A compressed-air net launcher hangs under each side of a drone's payload shelf, and this bracket must take its kick: 2.4 kN aft along the launcher's axis. Datum: that axis, at the face where the valve seats, y aft. The breech has a 27.94 mm neck, 19.7 mm long, and in front of it a flange 42 mm across with flats 29.5 mm apart, above and below. The valve, 44 mm across and 104 mm long, screws into the neck from behind, clamping your piece between flange and valve; the breech must not turn meanwhile. The mounting face is 51 mm above the axis. On its centre line are M4 bolts at y = -57, -43, 83 and 99, and 3 mm dowels at -50 and 71. 100 a year, left and right.

Load and mounting face are 51 mm apart, so the piece is an eye on a deep web, milled from 6061 in one lump. Its left and right halves are alike, so one piece serves both sides.

The eye is 20 mm long between its clamped faces, a little more than the neck, so the valve pulls up on the eye. It is 36 mm outside, with a 28 mm bore. Two ribs reach 4.5 mm forward over the flange's flats, with 0.15 mm of play each, and stop the breech from turning.

The web is 8 mm thick. Where it leaves the eye it is 24.5 mm long, and 2,400 N x 24 mm over 800 mm³ gives 72 MPa. Behind, it rises over the valve with 2 mm to spare and runs as a strut to the rear bolts, with a triangular window above it to save mass. Pressed dowels back up the bolts.

The part in CadQuery (millimetres):

```python
"""Recoil bracket. The launcher's axis is y, which runs aft, at x = z = 0; the brief's datum, the face where the valve seats, lies at y = -171. One piece serves both sides."""

import cadquery as cq

CLEAR = {2.2: 2.5, 2.5: 2.9, 2.9: 3.2, 3: 3.4, 4: 4.5}  # clearance holes
LEAD_IN = 0.5
DOWEL_D = 3
EYE_D = 18
RAIL_Z = 445
CRADLE_Z = RAIL_Z + EYE_D / 2
SHEET_T = 1.5
FLANGE_SCREWS_Y = (-221, -100, 78)
RADAR_Z = 405
GUN_Z = 305
GUN_Y = -305
HEAD_L = 93
SPIGOT_FLANGE = 5
BREECH_D = 28
BREECH_FLANGE_L = 16
BREECH_FLATS = 29.5
BRACKET_EYE_D, BRACKET_EYE_L, BRACKET_BLEND, BRACKET_WEB, BRACKET_LAND = 36, 20, 8.5, 8, 10  # the bracket takes each shot's 2.4 kN into its mounting face
BRACKET_BOLTS, BRACKET_END = (-228, -214, -88, -72), 6
KEY_RIB = 4.5
VALVE_D = 44


def slab(corners, thickness):
    """Extrudes a polygon in y and z to both sides of x = 0; a third number rounds that corner."""
    body = cq.Workplane("YZ").polyline([c[:2] for c in corners]).close().extrude(thickness / 2, both=True)
    for y, z, *r in corners:
        if r:
            body = body.edges(cq.selectors.NearestToPointSelector((0, y, z))).fillet(r[0])
    return body


DOWEL_SEAT = round(DOWEL_D - 0.03, 2)  # pressed in
CHEEK_H = 2 * (CRADLE_Z - RADAR_Z)
SHELF_Z = RADAR_Z - CHEEK_H / 2 + SHEET_T
BREECH_Y = GUN_Y + HEAD_L + SPIGOT_FLANGE
VALVE_Y = BREECH_Y + BREECH_FLANGE_L + BRACKET_EYE_L
BRACKET_TOP, EYE_FRONT = SHELF_Z - SHEET_T - GUN_Z, VALVE_Y - BRACKET_EYE_L

top, land, key, throat = BRACKET_TOP, BRACKET_TOP - BRACKET_LAND, BREECH_FLATS / 2 + 0.15, VALVE_D / 2 + 2
front, rear, nose = BRACKET_BOLTS[0] - BRACKET_END, BRACKET_BOLTS[-1] + BRACKET_END, EYE_FRONT - KEY_RIB
web = [(front, top, 1), (front, land, 1), (BRACKET_BOLTS[1] + BRACKET_END + 1, land, 6), (nose, throat, 10), (nose, 0), (VALVE_Y, 0), (VALVE_Y, throat, 3.2), (BRACKET_BOLTS[2] - BRACKET_END - 2, land, 20),
       (rear, land, 1), (rear, top, 1)]
window = [(VALVE_Y + 3, top - 5, 3.2), (VALVE_Y + 3, throat + 6, 3.2), (VALVE_Y + 62, top - 5.1, 3.2)]

valve_face = cq.Workplane("XZ", origin=(0, VALVE_Y, 0))
eye_face = cq.Workplane("XZ", origin=(0, EYE_FRONT, 0))
mounting_face = cq.Workplane("XY", origin=(0, 0, top))

eye = (
    valve_face.circle(BRACKET_EYE_D / 2).extrude(VALVE_Y - nose)
    .union(cq.Workplane("XZ", origin=(0, VALVE_Y, 0)).center(0, land / 2).rect(BRACKET_WEB, land).extrude(VALVE_Y - nose))
    .edges("|Y")
    .edges(cq.selectors.BoxSelector((-BRACKET_WEB, nose - 1, 1), (BRACKET_WEB, VALVE_Y + 1, BRACKET_EYE_D / 2)))
    .fillet(BRACKET_BLEND)
)

bracket = (
    eye.union(slab(web, BRACKET_WEB))
    .cut(slab(window, BRACKET_WEB))
    .cut(cq.Workplane("XY").box(2 * BRACKET_EYE_D, KEY_RIB, 2 * key).translate((0, (nose + EYE_FRONT) / 2, 0)))
)
bracket = bracket.copyWorkplane(eye_face).hole(BREECH_D, BRACKET_EYE_L)
bracket = (
    bracket.edges(cq.selectors.BoxSelector((-1, EYE_FRONT - 0.1, -1), (1, EYE_FRONT + 0.1, 1)))
    .chamfer(LEAD_IN)
)
bracket = (
    bracket.copyWorkplane(mounting_face)
    .pushPoints([(0, y) for y in BRACKET_BOLTS])
    .hole(CLEAR[4], BRACKET_LAND)
)
bracket = (
    bracket.copyWorkplane(mounting_face)
    .pushPoints([(0, y) for y in FLANGE_SCREWS_Y[:2]])
    .hole(DOWEL_SEAT, 2 * BRACKET_LAND)
)

result = bracket
```
